- **What it does:** passes 420 N from a turning valve stem to a stack of disc springs that must not turn.
- **Datum:** top of the spring stack, valve shut.
- **Springs:** the uppermost bears on the pad with its inner edge, 6.2 mm across.
- **Stem:** hardened stainless, flat end 11.5 mm across at 2.5 mm height. It turns 90 degrees while rising 1 mm, and the pad follows.
- **Guide:** a 12.8 mm bore that ends at 2.05 mm height. Above it the room is 16.5 mm wide up to 3.55 mm, and then narrows to a thread with a 12 mm core.
- Greased, outside the gas, 5,000 cycles, 6,000 pieces a year.
- Friction adds to the hand torque and should stay small.

Friction torque grows with the radius of contact, so the stem touches only a central pivot, 4 mm across and 0.8 high. At a friction of 0.15 this costs 420 x 0.15 x 1.33 = 84 N mm. The stem's full 11.5 mm face would cost nearly three times as much. The pivot bears 420/12.6 = 33 MPa, which greased aluminium bronze carries well against hard stainless.

The disc is 12.75 mm across, to slide in the 12.8 mm bore, and 1.7 mm thick. When it has risen 1 mm, about 0.95 mm of its edge is still in the bore. Its top then stands 0.65 mm above the bore, inside the wider room and clear of the thread.

Both rims have 0.1 mm chamfers, so that they do not catch. The pad is turned on both ends, and one plain piece does the work of a thrust bearing.

CAD program (OpenSCAD, mm):

```openscad
// Thrust pad. The stem turns on its small pivot, so that the disc springs stand still.
// button_d is the bore that guides the pad.

$fn = 96;

fit = 0.05;
button_d = 12.8;
button_edge = 0.1;
pad_h = 1.7;
pivot_d = 4;
pivot_h = 0.8;

pad_r = (button_d - fit) / 2;

rotate_extrude()
    polygon([
        [0, 0],
        [pad_r - button_edge, 0],
        [pad_r, button_edge],
        [pad_r, pad_h - button_edge],
        [pad_r - button_edge, pad_h],
        [pivot_d / 2, pad_h],
        [pivot_d / 2, pad_h + pivot_h],
        [0, pad_h + pivot_h]
    ]);
```
